A service drawer in a laboratory instrument plugs itself in as it closes. The fixed half of the connector needs a holder on the platform under the drawer.
- Socket: flange 64 x 18 mm, with a body 44 x 12 mm that reaches 8 mm behind it. M3 screws 27.5 mm to each side of its middle.
- Its axis is level, 21 mm above the platform, and the flange's back is the datum plane.
- Platform: M3 threads 15 mm behind that plane, 26 mm to each side. It is 70 mm wide there.
- In front, the closed drawer's floor lies on the platform and comes within 16 mm of the plane.
- Plugging and unplugging take up to 30 N along the axis. The socket's contacts float, so small misalignments are allowed.
- Wires are soldered on from behind.
- Dry air, indoors. 500 a year.

The socket has to stand upright 21 mm above a flat surface and take 30 N in both directions. A folded angle does this with one bend. I laser cut it from 1.5 mm galvanised sheet, which needs no press tool and no further coating indoors.

The foot is 22 mm long and points away from the drawer. Forwards it would run into the drawer's floor after 16 mm. This way the push of the closing plug also presses the foot down on the platform.

The bracket is 68 mm wide. At the bend the stress is at most 30 x 21 / (68 x 1.5² / 6) = 25 N/mm², far below the steel's yield.

A 45 x 13 mm opening clears the socket's body by 0.5 mm all round and leaves the solder cups open behind. The wall ends 32 mm up, which leaves a 4.5 mm strip above the opening and so a closed frame round it. All four screw holes are 3.4 mm.

CAD program (FreeCAD, mm):

```python
"""Socket bracket."""

import math

import FreeCAD as App
import Part
from FreeCAD import Vector

SHEET = 1.5
TUBE_L = 21
TUBE_D = 6
CONE_L = 11
CONE = 17
HEADROOM = 15
NEST_Z = 222
STROKE = 40
SQUEEZE = 2
BLOCK_H = 14
WELL_D = 5.7
TAPER = math.tan(math.radians(CONE / 2))
TUBE_SEAT = CONE_L - (TUBE_D - WELL_D) / 2 / TAPER
STACK_T = 4
SINK = (120, 160, 40)
PLATEN_Z = NEST_Z + HEADROOM
BLOCK_Z = round(PLATEN_Z + SQUEEZE - TUBE_L + TUBE_SEAT - STROKE - BLOCK_H)
SINK_TOP = BLOCK_Z - STACK_T
SLED_T = 5
TONGUE_HALF = 35
SLED_TOP = SINK_TOP - SINK[2]
CARRIAGE_TOP = SLED_TOP - SLED_T
PLUG_Z = 146
PLUG_BODY = (44, 12, 8)
PLUG_SPAN = 27.5
PLUG_FEET = [(15, -26), (15, 26)]
CLEAR = {3: 3.4, 4: 4.5, 5: 5.5, 6: 6.6}


def bent(length, height, start, end, t=SHEET, r=SHEET):
    """A sheet bent to an L along x and z, with inside radius r, from start to end along y."""
    c = r + t
    outer = c - c * math.sqrt(0.5)
    inner = c - r * math.sqrt(0.5)

    def at(x, z):
        return Vector(x, start, z)

    profile = [
        Part.LineSegment(at(c, 0), at(length, 0)),
        Part.LineSegment(at(length, 0), at(length, t)),
        Part.LineSegment(at(length, t), at(c, t)),
        Part.Arc(at(c, t), at(inner, inner), at(t, c)),
        Part.LineSegment(at(t, c), at(t, height)),
        Part.LineSegment(at(t, height), at(0, height)),
        Part.LineSegment(at(0, height), at(0, c)),
        Part.Arc(at(0, c), at(outer, outer), at(c, 0)),
    ]
    wire = Part.Wire([g.toShape() for g in profile])
    return Part.Face(wire).extrude(Vector(0, end - start, 0))


def pins(points, direction, d, depth):
    """Cutters for holes that go from points along direction."""
    return [Part.makeCylinder(d / 2, depth, p, direction) for p in points]


height = PLUG_Z - CARRIAGE_TOP

bracket = bent(22, height + 11, 1 - TONGUE_HALF, TONGUE_HALF - 1)

width, opening = PLUG_BODY[0] + 1, PLUG_BODY[1] + 1
window = Part.makeBox(4 * SHEET, width, opening, Vector(-2 * SHEET, -width / 2, height - opening / 2))
plug_holes = pins([Vector(SHEET, y, height) for y in (-PLUG_SPAN, PLUG_SPAN)], Vector(-1, 0, 0), CLEAR[3], SHEET)
foot_holes = pins([Vector(x, y, SHEET) for x, y in PLUG_FEET], Vector(0, 0, -1), CLEAR[3], SHEET)

result = bracket.cut([window] + plug_holes + foot_holes)
Part.show(result)
```
